An M6 bolt clamps two metal parts that must stay electrically apart, with up to 93 V between them at 400 kHz, and this piece insulates the bolt from the part under its head. Measured from the seat at the bottom of an 18.5 mm bore, a 9.5 mm hole runs through 14 mm of metal, then comes a 1 mm gap, then the tapped part; above the seat lies a steel washer 16 mm across with a 6.4 mm hole. The bolt pulls 2.5 kN for years at up to 90 °C. Each product has six such bolts, two of them on an open face instead of in a bore, so 2,400 are needed a year.

The piece must insulate and also carry the bolt's load without flowing away, so I turn it from PEEK bar, as a tube with a collar.

- **Collar:** 18 mm across and 3 mm thick. The load passes through the ring between the 9.5 mm hole and the washer's 16 mm rim: 2,500 N / 130 mm² = 19 MPa, about a fifth of PEEK's yield at room temperature. It still creeps a little, so the bolt needs a spring washer.
- **Rim:** the collar stands out 1 mm round the washer. With all play taken up, the steel stays about 0.85 mm from the bore's wall.
- **Tube:** 9.3 mm outside and 6.2 mm inside, which leaves a 1.55 mm wall and slides over the bolt.
- **Length:** 14.5 mm ends halfway across the gap. It covers the whole metal hole and cannot prop the joint open.

CAD program (CadQuery, mm):

```python
"""Bolt sleeve. The seat lies at z = 0, and +Z points down the hole, away from the bolt's head."""

import cadquery as cq

LEG_PITCH = 77
GAP = 1
JOINT = (LEG_PITCH - GAP) / 2
BOLT_SEAT_X = 24
SLEEVE_D, SLEEVE_BORE, SLEEVE_L, COLLAR_D, COLLAR_T = 9.3, 6.2, JOINT - BOLT_SEAT_X + GAP / 2, 18, 3

result = (
    cq.Workplane("XY")
    .circle(COLLAR_D / 2)
    .extrude(-COLLAR_T)
    .union(cq.Workplane("XY").circle(SLEEVE_D / 2).extrude(SLEEVE_L))
    .faces(">Z")
    .workplane()
    .hole(SLEEVE_BORE)
)
```
